Mount a small controller board, pins up, on a robot's plywood deck. Datum: the deck's surface under the board's centre, y toward its USB socket, mm.

The board is 43.2 x 17.8 x 1.6, with 1.8 holes at x ±7.62, y ±20.32. Its parts hang underneath: the USB socket (7.7 wide, 3.9 high, y 14.2 to 23.4), a button 2.5 high at y −12 to −8, and solder tails 1.4 long in two rows at x ±7.62, which end at y ±17.78, with joints up to 1.8 across. Keep the board's underside no more than 6 above the deck.

The deck is 6 thick and ends at y 14, so the socket end hangs over its edge. Fixing points in it are (0, −15) and (0, 7.5), for 2.2 screws with heads 1.8 high.

A USB plug pushes toward −y with 35 N. One a year, indoors.

Four posts under the board's own holes leave the socket and the button free. They are 5 mm high and 3 mm across, with 1.3 mm pilots for 1.6 mm screws, and rise from a 1.6 mm floor, which reaches 0.4 mm beyond them.

The solder at the ends of the rows keeps the posts thin. The last tail is 2.54 mm from the hole, so a post leaves 1.04 mm beside the tail's axis, where the joint needs 0.9 mm. A post 3.8 mm across would leave only 0.64 mm, and the board would rest on its solder.

At that height the USB socket comes down to 1.1 mm above the deck's level, lower than the floor's top. The floor is therefore notched there, 8.7 mm wide and 9.2 deep. Two ribs along the post rows stiffen what is left, where it hangs over the deck's edge. They are 3 mm high, which keeps 0.6 mm under the solder tails.

The 35 N push shares out to 8.75 N a post. Each is free for 2 mm above its rib: 17.5 N·mm / 2.56 mm³ = 6.8 MPa. That is low enough to print in PETG on its floor with the posts standing up, although the layers then lie across them.

The part in CadQuery (millimetres):

```python
"""Controller seat. z = 0 is the deck; four posts meet the Arduino Nano's holes."""

import cadquery as cq

SIDES = (-1, 1)  # signs of x and y
SMALL_HOLE = 2.4
NANO_PILOT = 1.3
PITCH = 2.54
NANO_ROWS = 15.24
NANO_PINS = 15
MINI_USB_W = 7.7
MINI_USB_L = 9.2
NANO_HOLES = [(a * NANO_ROWS / 2, b * (NANO_PINS + 1) * PITCH / 2) for a in SIDES for b in SIDES]
NANO_RISE, NANO_POST_D, NANO_RIB_W, NANO_RIB_H, NANO_SEAT_SCREWS = 5, 3, 1.6, 3, [(0, -15), (0, 7.5)]  # its seat; the posts clear the solder at the rows' ends
FOOT_T = 1.6
FLOOR_EDGE = 1.9  # from the posts' axes; more than their radius, so that no faces coincide

width, length = (2 * (half + FLOOR_EDGE) for half in NANO_HOLES[-1])
seat = (
    cq.Workplane("XY")
    .box(width, length, FOOT_T, centered=(True, True, False))
    .edges("|Z")
    .fillet(FLOOR_EDGE)
    .moveTo(0, length / 2)
    .rect(MINI_USB_W + 1, 2 * MINI_USB_L)
    .cutBlind(FOOT_T)
    .rarray(NANO_ROWS, 1, 2, 1)
    .rect(NANO_RIB_W, length - 2 * FLOOR_EDGE)
    .extrude(NANO_RIB_H)
    .pushPoints(NANO_HOLES)
    .circle(NANO_POST_D / 2)
    .extrude(NANO_RISE)
    .faces(">Z")
    .workplane(origin=(0, 0, 0))
    .pushPoints(NANO_HOLES)
    .hole(NANO_PILOT)
    .pushPoints(NANO_SEAT_SCREWS)
    .hole(SMALL_HOLE)
)

result = seat
```
